- Swinging gear case that carries a robot vacuum's right driving wheel. Datum: pivot axis; x forward, y up, z outboard from the motor's face.
- Motor on the pivot, pointing inboard: can 27.7 mm, boss 10, M2.5 threads at y ±8.
- Inner pivot saddle: bore 30.85, z −21.5 to −19.1. A flat cover at z 13.5 carries the outer pivot.
- Axle at x −56: ball bearing 8 × 16 × 5, z −5 to 0. Wheel: radius 34, z −17 to −1, hollow round the axle as far as z −7, but for a hub 10.6 mm across that reaches z −5.
- 2 mm gear pins at x −14 and −33.2. Gears, z 2 to 13.5: tip radii 11.4, 16 and 18.2 (on the axle).
- Spring hook at y 32, z 11.5, pulling 15 N rearward. Its lug ends the drop at 27°, against a slot's end in the housing's roof at x −16.2, y 24.
- Switch plunger at (0.5, 27.5, 5): press it 2 mm rearward at 27° down.
- Well wall at z −19.1 limits side play. That is at the pivot's height; above and below, it leans 0.6° towards the arm.
- Worst load: 390 N up at the tyre, against a stop above the axle at z 13.5.
- Hair and dust; 200,000 a year.

The load and the stop lie 22.5 mm apart sideways, so the arm is twisted by 390 N × 22.5 mm = 8.8 N m. I make it a tub 13.5 mm deep with 1.8 mm walls. If its screwed cover closes it fully, it sees about 6 MPa of shear; that is to be tested.

It is moulded in PA6 with 30% glass, which keeps the gear centres stiff, with a straight pull.

A sleeve round the motor doubles as the inner pivot, so no separate shaft is needed. It is 31 mm outside at its root and tapers to run freely in the saddle.

The bearing is pressed into a 15.94 mm seat behind a tapered entry and stops on a 13.5 mm shoulder. The pin holes are 1.98 mm, for a press fit.

The spring's lug is 7 × 4 mm with a flared root: 15 N × 11 mm gives about 5 MPa. The switch finger leans 27° forward, so it stands upright at full drop. Two ribs take side thrust. They end 0.35 mm short of z −19.1, but at their tips, 17.4 mm above and below the pivot, the well's wall has leaned in by 0.18 mm, which leaves a gap of 0.17 mm.

The part in CadQuery (millimetres):

```python
"""Right arm."""

from math import acos, cos, radians, sin, tan
import cadquery as cq

SIDES = (1, -1)  # signs for the motor's two screw holes, above and below the pivot
DRAFT, SLIM = 1, 0.6  # mould draft: usual, and on tall walls
SMALL = (2.2, 1.7, 2.5, 4.6)
PINION, FIRST_WHEEL, FIRST_PINION = (0.5, 12, 0.3), (0.5, 44, -0.3), (0.6, 12, 0.3)
SECOND_WHEEL, SECOND_PINION, AXLE_WHEEL = (0.6, 52, -0.3), (0.8, 13, 0.3), (0.8, 44, -0.3)
PIN_D = 2
CASE_FLOOR, CASE_H = 2, 13.5  # the gear case's floor and depth
MESH_1, MESH_2, MESH_3 = (a[0] * (a[1] + b[1]) / 2 for a, b in (
    (PINION, FIRST_WHEEL), (FIRST_PINION, SECOND_WHEEL), (SECOND_PINION, AXLE_WHEEL)))
ARM_L, ARM_X, ARM_DROP = MESH_1 + MESH_2 + MESH_3, 124.5, 27  # pivot to axle; the case's inner face; degrees
ARM_NOSE_R = 15.75
ARM_TAIL_R = 21
ARM_SCREWS = [(8.4, 8.4), (8.4, -8.4), (-ARM_L - 22, 0)]
LUG_H = 32
LUG_W = 7
WELL_IN_X = 105.4
FINGER_T, FINGER_H = 3, 29.5  # on the arm; it stands upright at full drop, and has then pressed the drop switch in by 2
MOTOR_365 = dict(d=27.7, length=32.6, boss=10, shaft=7, shaft_d=2.3, holes=8, thread=2.5)
ARM_PINS = [(-MESH_1, 0), (-MESH_1 - MESH_2, 0)]


def lean(height, draft=SLIM):
    """How far a drafted face moves in over that height."""
    return abs(height) * tan(radians(draft))


def level(z):
    return cq.Workplane("XY", origin=(0, 0, z))


def discs(d, points, z0, z1, draft=DRAFT):
    """Round prisms from z0 to z1, narrowing by the draft."""
    return level(z0).pushPoints(points).circle(d / 2).extrude(z1 - z0, taper=draft)


def bore(d, points, z0, z1):
    return discs(d, points, z0, z1, 0)


def lead_in(d, points, mouth, way, size=0.3):
    """A chamfer at the mouth of a bore that runs from there the given way."""
    return discs(d + 2 * size, points, mouth, mouth + way * (size + 0.05), 45)


def pilots(screw, points, mouth, floor):
    return discs(screw[1] + 0.08, points, mouth, floor, SLIM)


def arm_hull(z1, grow=0):
    """A taut band round the arm's nose and tail, from the case's rim to z1."""
    nose, tail = ARM_NOSE_R + grow, ARM_TAIL_R + grow
    normal = acos((tail - nose) / ARM_L)
    c, s = cos(normal), sin(normal)
    return (
        level(CASE_H)
        .moveTo(nose * c, -nose * s)
        .threePointArc((nose, 0), (nose * c, nose * s))
        .lineTo(-ARM_L + tail * c, tail * s)
        .threePointArc((-ARM_L - tail, 0), (-ARM_L + tail * c, -tail * s))
        .close()
        .extrude(z1 - CASE_H, taper=DRAFT)
    )


def make_right_arm():
    """The gear case is the swing arm. It pivots about the motor, whose sleeve is its inner trunnion."""
    axle = [(-ARM_L, 0)]
    arm = arm_hull(0).union(discs(6, ARM_SCREWS[2:], CASE_H, 0))

    # spreads the spring's pull along the wall; its slopes meet inside the lug
    root = (
        level(CASE_H)
        .polyline([
            (-16, 15.5), (0, 12), (8, 12), (9.3, 18.5),
            (1, 20.8 + (LUG_W / 2 - 1) * 2.3 / (9.3 - LUG_W / 2)),
            (-1, 20.8 + (LUG_W / 2 - 1) * 5.3 / (16 - LUG_W / 2)),
        ])
        .close()
        .extrude(-4, taper=DRAFT)
    )
    lug_top = LUG_H + 3.2
    lug = (
        cq.Workplane("XY", origin=(0, (13 + lug_top) / 2, CASE_H))
        .placeSketch(cq.Sketch().rect(LUG_W, lug_top - 13).vertices().fillet(1.5))
        .extrude(-4, taper=DRAFT)
    )
    finger = (
        level(CASE_H)
        .moveTo(0, (13 + FINGER_H) / 2)
        .rect(FINGER_T, FINGER_H - 13)
        .extrude(2.5 - CASE_H, taper=SLIM)
        .rotate((0, 0, 0), (0, 0, 1), -ARM_DROP)
    )
    # thrust ribs, which bear on the well's inner wall
    ribs = (
        level(CASE_H)
        .pushPoints([(0, ARM_NOSE_R + 0.25), (0, -ARM_NOSE_R - 0.25)])
        .rect(2.6, 3.5)
        .extrude(WELL_IN_X + 0.35 - ARM_X - CASE_H, taper=SLIM)
    )
    arm = arm.union(root).union(lug).union(finger).union(ribs)

    arm = arm.cut(arm_hull(CASE_FLOOR, -1.8))

    # screw bosses
    arm = (
        arm
        .union(discs(SMALL[3] + 2 * lean(CASE_H - CASE_FLOOR), ARM_SCREWS[:2], CASE_FLOOR, CASE_H, SLIM))
        .cut(pilots(SMALL, ARM_SCREWS[:2], CASE_H, CASE_H - 11))
        .cut(pilots(SMALL, ARM_SCREWS[2:], CASE_H, CASE_FLOOR))
    )

    # motor sleeve
    sleeve = (
        cq.Workplane("XZ")
        .polyline([(14, 0), (15.5, 0), (15.27, -22), (14.25, -22)])
        .close()
        .revolve(360, (0, 0, 0), (0, 1, 0))
    )
    arm = arm.union(sleeve)

    # axle bearing seat
    arm = (
        arm
        .union(discs(20, axle, 0, -6.5))
        .cut(discs(16.3, axle, CASE_FLOOR, -2))
        .cut(lead_in(16.3, axle, CASE_FLOOR, -1, 0.6))
        .cut(discs(16.12, axle, -2, -2.6, 10))
        .cut(bore(15.94, axle, -2, -5))
        .cut(bore(13.5, axle, -5, -6.5))
    )

    # gear pins
    arm = (
        arm
        .union(discs(4.4, ARM_PINS[1:], 0, -1.2))
        .cut(bore(PIN_D - 0.02, ARM_PINS, 0, CASE_FLOOR))
        .cut(lead_in(PIN_D - 0.02, ARM_PINS, CASE_FLOOR, -1))
    )

    # spring hole and motor seat
    return (
        arm
        .cut(bore(2.6, [(0, LUG_H)], CASE_H - 4, CASE_H))
        .cut(bore(MOTOR_365["boss"] + 0.1, [(0, 0)], 0, CASE_FLOOR))
        .cut(bore(MOTOR_365["thread"] + 0.2, [(0, s * MOTOR_365["holes"]) for s in SIDES], 0, CASE_FLOOR))
    )


result = make_right_arm()
```
